This lid closes the tray of a server power supply that slides, inner end first, under a roof 40.4 mm above the tray's underside. Datum: service face (x, inwards), latch-side outer face (y), underside (z), in mm.

- The tray is 86 wide, 39 high and 200 long, with 0.8 walls and an open inner end. A board leaves there, its top at z 6.6.
- M3 screws come through the tray: latch side (x 195.5, z 19), (25, 31.5); far side (195.5, 19), (125, 34), (55, 34). One more goes down into a panel flange at (6, 31).
- Fan: x 1.2–29.2, y 42–82, top at z 40. The roof must not catch on it.
- Two earthing fingers, 6 wide, rise at y 18.5 and 29, x 32–46.
- Bay key: 8 wide, 4 deep, down to z 32, centred on y 15.5.
- 4.1 l/s of air enters at the inner end, through openings at most 5 wide.
- Yearly need: 200,000.

Galvanised DX51D, 0.8 mm thick, suits a progressive die and earths through its screws. The top drops between the tray's walls, with lips reaching 8.5 mm down from the top face. Each side screw finds a drawn collar, which gives 1.8 mm of thread instead of 0.8. Small ears carry the three screws that lie below the lips or at their lower edge.

The inner wall stops at z = 8.2, 1.6 mm above the board. Its 68 openings, 4.4 mm square with 1 mm webs, total about 1,300 mm², so the air enters at 3.1 m/s. A notch 9 wide and 4.5 deep clears the key.

The fan stands 1 mm proud through a cut-out. Two lances behind it rise 1 mm at 15° and lead the roof over its edge. The finger windows are 7.2 mm wide, leaving 0.6 mm on each side.

The model, in CadQuery:

```python
"""Cover. The service face is at x = 0 and the inner end at x = -200, so the brief's x is negative here."""

import math

import cadquery as cq

LENGTH, WIDTH, HEIGHT = 200, 86, 39
T, R = 0.8, 0.8  # sheet and inside bend radius
BEND = T + R
PANEL_T = 1.2
LIP = 8.5  # the cover's lips, inside the walls
KEY_Y, KEY_W, KEY_DEPTH = 15.5, 9, 4.5  # notch for the bay's key
LIP_SCREW, LIP_EAR = (-25, 31.5), (8, 7)  # ties the latch wall to the cover
VENT, VENT_PITCH, VENT_COUNT, VENT_Z, VENT_EDGE = 4.4, 5.4, (14, 5), 22.5, 8.2
EAR_X = -195.5
EAR_W = 9
SINK_D, CLEAR_D, COLLAR_H = 4.6, 3.4, 1  # countersink, clearance hole and drawn collar for M3
FAN = 40
FAN_DEPTH = 28
FAN_Y = 62
FAN_GAP = 0.5
RAMP_L, RAMP_W, RAMP_RISE = 4, 3, 15  # lances that lead the bay's roof onto the fan
RAMPS = [(-33.5, FAN_Y + side * (FAN / 2 - 2), HEIGHT) for side in (-1, 1)]
LATCH_Z = 19
FINGER_Y = (18.5, 29)
WINDOW_X = -39
WINDOW = (16.5, 7.2)

TOP_SCREW = (-6, 31)
NEAR_SCREWS = [(EAR_X, LATCH_Z), LIP_SCREW]
FAR_SCREWS = [(EAR_X, LATCH_Z), *[(x, HEIGHT - 5) for x in (-125, -55)]]  # those in the far wall


def rounded(width, height, radius, points=((0, 0),)):
    """Rectangles with rounded corners, centred on the points."""
    return cq.Sketch().push(list(points)).rect(width, height).reset().vertices().fillet(radius)


near, far, rear = T, WIDTH - T, -LENGTH

# roof with its two lips
cover = (
    cq.Workplane("YZ", origin=(-T, 0, 0))
    .polyline([
        (near, HEIGHT - LIP), (near, HEIGHT), (far, HEIGHT), (far, HEIGHT - LIP),
        (far - T, HEIGHT - LIP), (far - T, HEIGHT - T), (near + T, HEIGHT - T), (near + T, HEIGHT - LIP),
    ])
    .close()
    .extrude(-(LENGTH - T - BEND - 1))
    .edges("|X").edges(">>Z[-2]").fillet(R)
    .edges("|X").edges(">>Z[-1]").fillet(BEND)
)

# rear wall
front = rear + T / 2 + 5
wall = (
    cq.Workplane("XZ", origin=(0, T + BEND, 0))
    .polyline([
        (front, HEIGHT), (rear, HEIGHT), (rear, VENT_EDGE),
        (rear + T, VENT_EDGE), (rear + T, HEIGHT - T), (front, HEIGHT - T),
    ])
    .close()
    .extrude(-(WIDTH - 2 * (T + BEND)))
    .edges("|Y").edges(">>Z[-2]").edges("<X").fillet(R)
    .edges("|Y").edges(">>Z[-1]").edges("<X").fillet(BEND)
)

# ears at the ends of the rear wall
tip = EAR_X + 4
ears = (
    cq.Workplane("XY", origin=(0, 0, LATCH_Z))
    .polyline([
        (tip, near), (rear, near), (rear, far), (tip, far),
        (tip, far - T), (rear + T, far - T), (rear + T, near + T), (tip, near + T),
    ])
    .close()
    .extrude(EAR_W / 2, both=True)
    .edges("|Z").edges(">>X[1]").fillet(R)
    .edges("|Z").edges(">>X[0]").fillet(BEND)
)

lip_ear = (
    cq.Workplane("XZ", origin=(LIP_SCREW[0], T, LIP_SCREW[1]))
    .placeSketch(rounded(*LIP_EAR, 2))
    .extrude(-T)
)
cover = cover.union(wall).union(ears).union(lip_ear)

run = RAMP_L * math.cos(math.radians(RAMP_RISE))
rise = RAMP_L * math.sin(math.radians(RAMP_RISE))
for x, y, z in RAMPS:
    slot = cq.Workplane("XY", origin=(x, y, z - T)).box(RAMP_L, RAMP_W, T, centered=(True, True, False))
    lance = (
        cq.Workplane("XZ", origin=(x - RAMP_L / 2, y, z))
        .polyline([(0, 0), (0, -T), (run, rise - T), (run, rise)])
        .close()
        .extrude(RAMP_W / 2, both=True)
    )
    cover = cover.cut(slot).union(lance)

openings = (
    cq.Workplane("XY", origin=(0, 0, HEIGHT))
    .placeSketch(
        rounded(2 * (PANEL_T + FAN_DEPTH + FAN_GAP), FAN + 2 * FAN_GAP, 0.5, [(0, FAN_Y)]),
        rounded(*WINDOW, 0.5, [(WINDOW_X, y) for y in FINGER_Y]),
        rounded(2 * KEY_DEPTH, KEY_W, 0.8, [(-LENGTH, KEY_Y)]),
    )
    .extrude(-8)
)
cover = cover.cut(openings)

# air inlet
columns, rows = (
    [middle + VENT_PITCH * (k - (n - 1) / 2) for k in range(n)]
    for middle, n in zip((WIDTH / 2, VENT_Z), VENT_COUNT)
)
vents = [(y, z) for y in columns for z in rows if z < rows[-1] or abs(y - KEY_Y) > (KEY_W + VENT) / 2]
inlet = (
    cq.Workplane("YZ", origin=(-LENGTH, 0, 0))
    .placeSketch(rounded(VENT, VENT, 0.5, vents))
    .extrude(T)
)
cover = cover.cut(inlet)

# The drawn collars, tapped M3, in the second sheet under the countersunk screws
for y, inward, screws in ((0, 1, NEAR_SCREWS), (WIDTH, -1, FAR_SCREWS)):
    collars = (
        cq.Workplane("XZ", origin=(0, y + inward * 2 * T, 0))
        .pushPoints(screws)
        .circle((3 + T) / 2)
        .extrude(-inward * COLLAR_H)
    )
    holes = (
        cq.Workplane("XZ", origin=(0, y, 0))
        .pushPoints(screws)
        .circle(1.5)
        .extrude(-inward * (2 * T + COLLAR_H))
    )
    cover = cover.union(collars).cut(holes)

result = (
    cover.copyWorkplane(cq.Workplane("XY", origin=(0, 0, HEIGHT)))
    .pushPoints([TOP_SCREW])
    .cskHole(CLEAR_D, SINK_D, 90, depth=T)
)
```
